The open side of a peristaltic pump needs closing, so that no finger gets between the rollers and the tube stays in its slots. Service staff want to see whether the rotor turns and whether the tube is wet, without undoing anything.

The pump's face is 68 mm square with R6 corners, and has a round chamber 53 mm across in the middle. M3 threads, 9 mm deep, lie on a 59 mm square about the same centre. The heads of the roller screws pass 1.2 mm below the face. A finger may press with 50 N in the middle. The pump doses 35% hydrogen peroxide, and stands indoors behind a door. The tube is changed now and then, so the part comes off. We build 120 pumps a year.

To see the rotor and a leak, the part has to be clear, and a flat sheet is enough. I use 3 mm cast acrylic, laser-cut to the pump's own outline, 68 mm square with R6 corners, so nothing overhangs. The laser also leaves a smooth edge. Drips of 35% peroxide from a leaking tube do not harm acrylic.

The question is whether a finger can push it onto the turning screws. Taken as a disc resting on the edge of the chamber, it bends 0.55 × 50 N × 26.5² / (3,200 × 3³) = 0.22 mm, against a gap of 1.2 mm.

Four 3.4 mm holes match the M3 threads with 0.4 mm to spare, so the brittle sheet is not forced sideways by a screw. The holes are plain, without countersinks, because a conical head would wedge acrylic apart.

The part in CadQuery (millimetres):

```python
"""Pump cover. z = 0 is the motor's face; the cover lies on the pump's face, at z = 27.66."""

import cadquery as cq

CLEARANCE = {3: 3.4, 4: 4.5, 5: 5.5, 6: 6.6, 8: 9, 12: 13}


def grid(xs, ys):
    return [(x, y) for x in xs for y in ys]


def four(x, y):
    return grid((-x, x), (-y, y))


BRACKET_T = 2.66
HOUSING = 68
HOUSING_H = 25
COVER_T = 3
COVER_SCREWS = four(29.5, 29.5)
HOUSING_CORNER = 6
HOUSING_TOP = BRACKET_T + HOUSING_H

cover = (
    cq.Workplane("XY", origin=(0, 0, HOUSING_TOP))
    .rect(HOUSING, HOUSING)
    .extrude(COVER_T)
    .edges("|Z")
    .fillet(HOUSING_CORNER)
    .faces(">Z")
    .workplane(origin=(0, 0, 0))
    .pushPoints(COVER_SCREWS)
    .hole(CLEARANCE[3])
)

result = cover
```
